- Job: close the front of a small camera drone's body above its tilting camera, and hold the camera's pegs down.
- Datum: middle of the tilt axis; x sideways, y to the tail, z up.
- Camera: 26 mm wide, flat top at z 8.8 when level. It must stop there. Its 4 mm pegs end at x ±16.5. An O-ring of 1 mm cord sits on each at x ±15.2 and needs 0.15 mm squeeze.
- Lower shell: carries the lower half of each peg on a cheek, x 13.3 to 17.9, top at z 0. Each cheek has a 1.6 mm hole from below at x ±15.6, y 5.9. The shell's front wall is at y 10.1.
- Upper shell: closes on top at z 20.5 and reaches forward to y -10.3.
- The front shows, and needs decoration without printing.
- Loads: a finger tilting the camera, and falls from 1 m.
- 100,000 a year.

The piece has to bridge from the upper shell's edge down to the tilt axis. I mould it in ABS as an open-topped tray with 1 mm walls. Its floor is at z 10.5, which leaves 1.7 mm over the level camera.

Two cheeks hang from the floor to the axis. Each has a half-round seat of 4.2 mm for the peg and a groove of 5.7 mm for the O-ring: (5.7 - 4) / 2 = 0.85 mm, so the 1 mm cord is squeezed by 0.15. The cheeks are cored from above down to z 4, which leaves 1 mm walls. Below that they stay solid for the seat and the screw, 4.4 mm wide, so their sides can still sink a little there; those sides bear on nothing. A 1.1 mm pilot in each takes a 1.4 mm tapping screw from below.

A bar 12 mm wide reaches down to the camera's top ahead of the axis and stops it at level.

The decoration is 19 hexagons between two ringed dummy lamps, 0.3 mm proud. They stand square to the front, so a slide in the mould forms them.

The model, in FreeCAD:

```python
"""Nose. The origin is the aircraft's: the middle of the tilt axis lies at y -54.5, z 21."""

import math
import FreeCAD as App
import Part
from FreeCAD import Vector

DRAFT = 1
WALL = 1.0
COVE = 0.5
SMALL = 1.4  # tapping screws
PILOT = {SMALL: 1.1}
FRONT_LEVEL = 35.6
COVER_DEPTH = 2.6
SHELF_GAP = 0.2
SEAM = ((-6, 41.5), (11, 17.5))  # the shells' seam steps down along the waist
SEAM_HIGH = SEAM[0][1]
SHELF = 1.3
SHOULDER = [(27, -44.4), (28.1, -38.3), (29.3, -26), (29.7, -16.8), (18.4, -5.6)]
NOSE_TOP = [(0, -64.2), (16.1, -62.4), (25.6, -50.2), (26.9, -43.5)]
NOSE_BOTTOM = [(0, -62.2), (16, -60.8), (22.4, -50), (26.5, -43.5)]
NOSE_RELIEF, NOSE_MIDDLE, GRILLE_PITCH, GRILLE_CELL, GRILLE_COUNT, EYE_X, EYE_RINGS = 0.3, 36.4, 2.2, 0.9, 7, 11.6, (2.9, 2.1, 1.3)
TILT_Y = -54.5
TILT_Z = 21
CAMERA_R = 8.8
PEG_D, PEG_END, CORD, SQUEEZE, ORING_X = 4, 16.5, 1, 0.15, 15.2
CHEEK_FROM, CHEEK_TO, CHEEK_R, CHEEK_SCREW = 13.3, 17.9, 4, (15.6, -48.6)
STOP_HALF = 6
NOSE_END = SHOULDER[0][1] - 0.05


def both_sides(half):
    return half + [(-x, y) for x, y in reversed(half) if x]


def rectangle(x0, x1, y0, y1):
    return [(x0, y0), (x1, y0), (x1, y1), (x0, y1)]


def inset(points, by):
    """An anticlockwise outline with every side moved inward."""
    moved = []
    for a, b, c in zip(points[-1:] + points[:-1], points, points[1:] + points[:1]):
        n = Vector(a[1] - b[1], b[0] - a[0], 0)
        m = Vector(b[1] - c[1], c[0] - b[0], 0)
        n.normalize()
        m.normalize()
        corner = Vector(b[0], b[1], 0) + (n + m) * (by / (1 + n.dot(m)))
        moved.append((corner.x, corner.y))
    return moved


def outline(points, z=0, arcs=()):
    """A closed wire at height z; the points numbered in arcs are the middles of arcs."""
    at = [Vector(x, y, z) for x, y in points]
    ends = [k for k in range(len(at)) if k not in arcs]
    edges = []
    for a, b in zip(ends, ends[1:] + ends[:1]):
        middle = (a + 1) % len(at)
        if middle in arcs:
            edges.append(Part.Arc(at[a], at[middle], at[b]).toShape())
        else:
            edges.append(Part.LineSegment(at[a], at[b]).toShape())
    return Part.Wire(edges)


def ruled(*wires):
    return Part.makeLoft(list(wires), True, True)


def drafted(points, root, tip, draft=DRAFT):
    """A prism that has its outline at the height root and narrows toward tip."""
    by = abs(tip - root) * math.tan(math.radians(draft))
    return ruled(outline(points, root), outline(inset(points, by), tip))


def bar(d, x0, x1, y=0, z=0):
    return Part.makeCylinder(d / 2, x1 - x0, Vector(x0, y, z), Vector(1, 0, 0))


def pair(solid):
    return [solid, solid.mirror(Vector(0, 0, 0), Vector(1, 0, 0))]


def rounded(room, blunt_y=None, radius=COVE):
    """A room to be cored out, with all its corners rounded but those of its mouth, which opens up, and the blunt ones at blunt_y."""
    mouth = max(v.Z for v in room.Vertexes)
    edges = [e for e in room.Edges
             if min(v.Z for v in e.Vertexes) < mouth - 0.1
             and (blunt_y is None or abs(e.CenterOfMass.y - blunt_y) > 1)]
    return room.makeFillet(radius, edges)


def shelf(level):
    return level - COVER_DEPTH - SHELF_GAP


def peg_seat():
    return [bar(PEG_D + 0.2, CHEEK_FROM - 1, PEG_END + 0.2, TILT_Y, TILT_Z),
            bar(PEG_D + 2 * (CORD - SQUEEZE), ORING_X - 0.7, ORING_X + 0.7, TILT_Y, TILT_Z)]


def nose_skin(wall=0.0):
    bottom, top = (both_sides(half[:-1] + [(half[-1][0], half[-1][1] + 1.5 * wall)]) for half in (NOSE_BOTTOM, NOSE_TOP))
    return ruled(outline(inset(bottom, wall), shelf(FRONT_LEVEL) - SHELF + wall, (0,)),
                 outline(inset(top, 1.05 * wall), SEAM_HIGH, (0,)))


def behind_nose():
    return drafted(rectangle(-50, 50, NOSE_END, NOSE_END + 30), shelf(FRONT_LEVEL) - SHELF, SEAM_HIGH + 1, -DRAFT)


def cheek_pockets():
    pocket = drafted(rectangle(CHEEK_FROM + 1, CHEEK_TO - 1, TILT_Y - CHEEK_R + 1, CHEEK_SCREW[1] + 1.7),
                     shelf(FRONT_LEVEL) + 1, TILT_Z + 4, 0.6 * DRAFT)
    return pair(rounded(pocket))


def nose_relief():
    """A honeycomb between two dummy lamps."""
    depth = 12
    forward = Vector(0, -1, 0)
    cells = []
    for row in (-1, 0, 1):
        z = NOSE_MIDDLE + row * GRILLE_PITCH * math.sqrt(3) / 2
        count = GRILLE_COUNT - abs(row)
        for k in range(count):
            x = (k - (count - 1) / 2) * GRILLE_PITCH
            points = [Vector(x + GRILLE_CELL * math.cos(math.radians(a)), TILT_Y, z + GRILLE_CELL * math.sin(math.radians(a)))
                      for a in range(30, 390, 60)]
            cells.append(Part.Face(Part.makePolygon(points + points[:1])).extrude(forward * depth))
    for x in (EYE_X, -EYE_X):
        outer, gap, pupil = (Part.makeCylinder(r, depth, Vector(x, TILT_Y, NOSE_MIDDLE), forward) for r in EYE_RINGS)
        cells += [outer.cut(gap), pupil]
    front = nose_skin().translated(Vector(0, -NOSE_RELIEF, 0))
    return [solid for cell in cells for solid in cell.common(front).Solids]


def make_nose():
    under = shelf(FRONT_LEVEL) - SHELF
    nose = nose_skin().fuse(nose_relief()).removeSplitter()
    cheek = drafted(rectangle(CHEEK_FROM, CHEEK_TO, TILT_Y - CHEEK_R, CHEEK_SCREW[1] + 2.7), under + 0.2, TILT_Z, 0.6 * DRAFT)
    stop_z = TILT_Z + CAMERA_R - 0.02
    stop = Part.makeBox(2 * STOP_HALF, 1.2, under + 0.2 - stop_z, Vector(-STOP_HALF, TILT_Y - 4.6, stop_z))  # stops the camera level
    nose = nose.fuse(pair(cheek) + [stop]).removeSplitter()
    pilot = Part.makeCylinder(PILOT[SMALL] / 2, 5, Vector(CHEEK_SCREW[0], CHEEK_SCREW[1], TILT_Z))
    room = rounded(nose_skin(WALL), NOSE_BOTTOM[2][1])
    nose = nose.cut([room, behind_nose()] + cheek_pockets() + pair(pilot))
    nose = nose.cut([seat for half in peg_seat() for seat in pair(half)])
    return nose.removeSplitter()


result = make_nose()
Part.show(result)
```
